- Job: the soft ring on which a thin metal diaphragm shuts off ultra-pure gas.
- Pocket in a 316L body: 7.00 mm bore, floor as datum, 1.6 mm deep. Its wall stands free as a lip 0.4 mm thick, soft enough to be formed. A 4.1 mm gas hole comes up through the floor and must stay open.
- A crowned button of 36 mm radius presses the diaphragm down. It has to meet the seat 2.0 mm above the floor, on a circle between 5 and 6 mm.
- Closing force: 147 N with gas on the inlet, 46 N with gas on both sides, up to 247 N without gas. About 10 MPa is wanted for a tight seal.
- Silane, dry chlorine, −23 to 65 °C, one million closings.
- 5,000 a year.

The seat must yield to a metal sheet, yet stand chlorine and hold its height. PCTFE does this, and is turned from rod.

Pressure on the seal comes from a narrow crest: 0.3 mm wide on 5.4 mm, which is 5.1 mm². That gives 147 / 5.1 = 29 MPa with inlet pressure, but only 46 / 5.1 = 9 MPa with gas on both sides, slightly short. A narrower crest would cure that only while new: it would bed in faster and so grow wider, since without gas it can already see 48 MPa. The crest stays at 0.3 mm, because equal gas on both sides drives no leak, and with either side vented it bears at least 17 MPa.

The outside is 7.05 mm, a light press in the pocket. Above 0.9 mm it slopes in to 6.4 mm at the pocket's mouth. The lip is staked over this shoulder, so no extra piece holds the seat. The bore continues the 4.1 mm gas hole. Above the lip both sides taper to the crest, which is faced to height last.

The part in FreeCAD (millimetres):

```python
"""Seat."""

import FreeCAD as App
import Part
from FreeCAD import Vector

EDGE = 0.2
ORIFICE = 4.1
SEAT_D = 7
SEAT_TOP_D = 6.4
SEAT_H = 2
SEAT_DEPTH = 1.6
SEAT_SHOULDER = 0.9
SEAT_OUTER = SEAT_D + 0.05  # a light press fit in its pocket
CREST_D, CREST_W = 5.4, 0.3  # bears 29 MPa with full pressure on the inlet, 17 on the outlet, 9 on both


def half_section(*corners):
    """The half section of a round feature about z, from corners (diameter, height)."""
    points = [Vector(d / 2, 0, z) for d, z in corners]
    return Part.Face(Part.makePolygon(points + points[:1]))


seat = half_section((ORIFICE, 0), (SEAT_OUTER - 2 * EDGE, 0), (SEAT_OUTER, EDGE), (SEAT_OUTER, SEAT_SHOULDER),
                    (SEAT_TOP_D, SEAT_DEPTH), (CREST_D + CREST_W, SEAT_H), (CREST_D - CREST_W, SEAT_H),
                    (ORIFICE, SEAT_DEPTH)).revolve(Vector(0, 0, 0), Vector(0, 0, 1), 360)

result = seat
Part.show(result)
```
